- The output spindle of a trimmer's gearhead: a bevel wheel drives it, and it carries the line head.
- Datum: the point where the gears' axes meet; heights along the spindle, negative downward.
- Two 6002 bearings (15 x 32 x 9), from -29 to -11.
- Bevel wheel: sits on the upper bearing's inner ring at -11, top at -5. Its socket is 10.05 mm round with flats 7.55 mm apart; an M5 screw and washer hold it from above.
- Line head: male M10 x 1.5 left-hand thread, 13 mm long, seating at -38.
- A fixed collar with a bore of at least 28 mm surrounds the lower end. A 4 mm rod through it at -35.5 must lock the spindle.
- Torque 2.2 N·m at 5,500 rpm, with knocks on the head.
- Grease above, wet grass below; 40,000 a year.

Knocks on the head bend this part where an internal thread lies inside a bearing seat, so it needs a tough steel. I use 42CrMo4: turned, tapped, milled, hardened to 34 HRC and ground on the seat.

The seat is 15.01 mm, a light press fit. A 20 mm neck gives the lower bearing its shoulder. The upper end is 10 mm with flats 7.5 mm apart. It stops at -5.2, just below the wheel's top, so the screw clamps wheel and both inner rings against the shoulder.

Below, a 26 mm flange seats the line head. A 5 mm notch in its rim takes the locking rod. The M10 thread is 16 mm deep and leaves 2.5 mm of wall under the bearing. Its drill point meets the upper screw's hole.

The weakest section is at the flats. Taken as a 7.5 mm tube with a 5 mm bore, it carries 2,200 / 66 = 33 MPa.

CAD program (FreeCAD, mm):

```python
"""Spindle."""

import FreeCAD as App
import Part
from FreeCAD import Vector

wheel_seat = -11
case_foot = -29
spindle_d = 15
spindle_end = -38
flats = 7.5
lock_r = 7.5
PITCH = 1.5


def turned(points):
    wire = Part.makePolygon([Vector(x, 0, z) for x, z in points + points[:1]])
    return Part.Face(wire).revolve(Vector(0, 0, 0), Vector(0, 0, 1), 360)


r = spindle_d / 2 + 0.005
spindle = turned([
    (0, spindle_end), (13, spindle_end), (13, spindle_end + 4.5), (10, spindle_end + 4.5), (10, case_foot), (r, case_foot),
    (r, wheel_seat - 0.6), (r - 0.4, wheel_seat - 0.2), (5, wheel_seat - 0.2), (5, -5.2), (0, -5.2),
])

flat_cuts = [
    Part.makeBox(14, 3, -5 - (wheel_seat - 0.2), Vector(-7, s * (flats + 3) / 2 - 1.5, wheel_seat - 0.2))
    for s in (-1, 1)
]

# a 4 mm rod locks it here to change the head
lock_slot = Part.makeBox(10, 5, 5, Vector(lock_r, -2.5, spindle_end))
upright = [e for e in lock_slot.Edges if abs(e.Vertexes[0].Z - e.Vertexes[1].Z) > 1]
lock_slot = lock_slot.makeFillet(2.49, upright)

# M10 x 1.5 left-hand, for the arbor of this maker's line head
thread_end = spindle_end + 16
drill_r = (10 - PITCH) / 2
drill_end = thread_end + 2 * PITCH
thread = turned([
    (0, spindle_end), (5, spindle_end), (5, thread_end),
    (drill_r, thread_end), (drill_r, drill_end), (0, drill_end + 0.6 * drill_r),
])

bore = Part.makeCylinder(5 / 2, 13, Vector(0, 0, -18))

result = spindle
for tool in flat_cuts + [lock_slot, thread, bore]:
    result = result.cut(tool)
result = result.removeSplitter()
Part.show(result)
```
